This part closes the inboard end of a grease-packed wheel gearbox on a field robot and carries the shaft's inner bearing, a 6004 (20 x 42 x 12 mm, inner ring 27 mm outside). Taking the gearbox's flat end face as datum, the housing has an 80 mm bore and four M4 threads on a 90 mm circle at 45 degrees, the face reaches at least 50 mm from the axis all round, and the bearing lies from 3.5 mm outside the face to 8.5 mm inside it, with a 0.5 mm shim (42 x 30) behind its outer ring and 0.2 mm of end float. The bearing brings about 1.7 kN radially and 400 N of outward thrust; mud and water stay outside, and 20 are needed a year.

The bearing must run true to a bore in another part, so the register and the bearing seat are turned in one chucking, from aluminium bar.

The register is 79.96 mm across and enters the 80 mm bore by 3 mm. The seat is 41.994 mm, a light grip on the outer ring. At 1.7 kN it sees 1700 / (42 x 12) = 3.4 MPa. A boss with a 4 mm wall carries the seat into the housing, so the bearing is held over almost its whole width.

Behind the bearing a step takes the shim, and a 36 mm recess keeps the floor 1 mm clear of the turning inner ring. The floor is closed, so no second shaft seal is needed; the flange is bedded in sealant, which keeps water out of its joint with the housing. The 99 mm flange is 6 mm thick, and its four 4.5 mm holes share the thrust at 100 N a screw.

The part in build123d (millimetres):

```python
"""Bearing cap. z = 0 is its outer face; the housing's end face lies at z = 6, and +z points into the housing."""

from math import cos, radians, sin
from build123d import *

CAP_T = 6
CAP_PCD = 90
CAP_OUTSIDE = [(49, 0), (49.5, 0.5), (49.5, CAP_T), (39.98, CAP_T), (39.98, 8.4), (39.4, 9), (25, 9), (25, 14), (24.5, 14.5)]
SEAT_GRIP = 0.006  # on the diameter, about the middle of K7 for the bearing's outer ring
SHIM_SEAT = 1.8
CAP_BORE = [(21.5, 14.5), (21 - SEAT_GRIP / 2, 14), (21 - SEAT_GRIP / 2, SHIM_SEAT), (18, SHIM_SEAT), (18, 1.5)]
Z = Vector(0, 0, 1)
SUB = Mode.SUBTRACT
STANDING = (Align.CENTER, Align.CENTER, Align.MIN)


def facing(point, way):
    """The place at a point whose z axis points one way."""
    return Plane(Vector(point), z_dir=Vector(way)).location


def circle_of(diameter, count, first=0):
    return [(diameter / 2 * cos(radians(first + 360 * k / count)), diameter / 2 * sin(radians(first + 360 * k / count))) for k in range(count)]


def outline(points, plane=Plane.XY):
    """A sketch through corners (u, v), or (u, v, radius) where they are rounded."""
    with BuildSketch(plane) as sketch:
        Polygon(*[p[:2] for p in points], align=None)
        for p in points:
            if len(p) > 2:
                fillet(sketch.vertices().sort_by_distance((p[0], p[1], 0))[0], p[2])
    return sketch.sketch


def turn(points, mode=Mode.ADD):
    """Revolves corners (radius, z) about z."""
    revolve(outline(points, Plane.XZ), Axis.Z, mode=mode)


def rods(starts, way, d, length, mode=Mode.ADD):
    with Locations(*[facing(p, way) for p in starts]):
        Cylinder(d / 2, length, align=STANDING, mode=mode)


def bores(starts, way, d, depth):
    rods(starts, way, d, depth, SUB)


with BuildPart() as cap:
    turn([(0, 0), *CAP_OUTSIDE, *CAP_BORE, (0, CAP_BORE[-1][1])])
    bores([(x, y, 0) for x, y in circle_of(CAP_PCD, 4, 45)], Z, 4.5, CAP_T)

result = cap.part
```
